- Purpose: holds the hose bundle of an underwater crawler in line with its coupling while the bundle swings from side to side.
- The bundle's axis is the datum. A bought split rubber bush surrounds the bundle; its groove is 86 mm in diameter and 8 mm wide, its rims 96 mm.
- The piece is welded to the end of a swinging arm, a 30 mm square bar centred 86 mm below the datum.
- An M16 eye bolt for the strain rope is screwed into the middle of the same bar end, and must pull on the bar directly.
- Sideways load from the bundle: 1.35 kN at the datum, if the rope is slack.
- Depth to 30 m, 40 pieces a year.

The bush's groove calls for an 8 mm plate with an 86 mm hole, so the eye is a flat S235 blank, laser-cut and painted with the arm.

Around the bush runs a ring of 58 mm outer radius. That leaves 15 mm of metal and backs the bush's 96 mm rims fully. Straight flanks lead from the ring down to a foot 48 mm wide, which ends 8 mm below the bar. The plate thus overlaps the 30 mm bar by at least 8 mm on three sides, a ledge for the fillet weld.

A 17.5 mm hole, 86 mm below the bundle, lets the eye bolt pass through into the bar, so the rope's pull doesn't go through the weld. The sideways load bends the plate in its own plane, where it is stiff: 1.35 kN x 86 mm gives about 22 MPa across the bolt hole.

The model, in build123d:

```python
"""Guide eye, drawn lying flat: the bundle's axis is z, and y points up."""

from math import acos, atan2, cos, degrees, hypot, radians, sin
from build123d import *

CLEAR = {3: 3.4, 4: 4.5, 5: 5.5, 6: 6.6, 8: 9, 10: 11, 12: 13.5, 16: 17.5}  # ISO 273 clearance holes
LUG_T = 8
GUIDE_Z = 484
GUIDE_ARM = (30, 125)
COUPLING_Z = 570
TOW_THREAD = (16, 27)
GUIDE_HOLE = 86


def polar(r, angle, centre=(0, 0)):
    return (centre[0] + r * cos(radians(angle)), centre[1] + r * sin(radians(angle)))


def lug_outline(centre, r, foot, other_foot):
    """A lug round a hole's centre, with straight flanks down to the two corners of its foot (anticlockwise)."""
    touch = []
    for (u, v), turn in ((other_foot, 1), (foot, -1)):
        du, dv = u - centre[0], v - centre[1]
        touch.append(polar(r, degrees(atan2(dv, du) + turn * acos(r / hypot(du, dv))), centre))
    with BuildSketch() as sketch:
        with BuildLine():
            flank = Line(other_foot, touch[0])
            TangentArc(touch[0], touch[1], tangent=flank % 1)
            Polyline(touch[1], foot, other_foot)
        make_face()
    return sketch.sketch


def pierce(d, spots):
    """Round holes in the sketch that is being drawn."""
    with Locations(*spots):
        Circle(d / 2, mode=Mode.SUBTRACT)


low = GUIDE_Z - COUPLING_Z - GUIDE_ARM[0] / 2 - 8
with BuildPart() as part:
    with BuildSketch():
        add(lug_outline((0, 0), 58, (-24, low), (24, low)))
        pierce(GUIDE_HOLE, [(0, 0)])
        pierce(CLEAR[TOW_THREAD[0]], [(0, GUIDE_Z - COUPLING_Z)])
    extrude(amount=LUG_T)

result = part.part
```
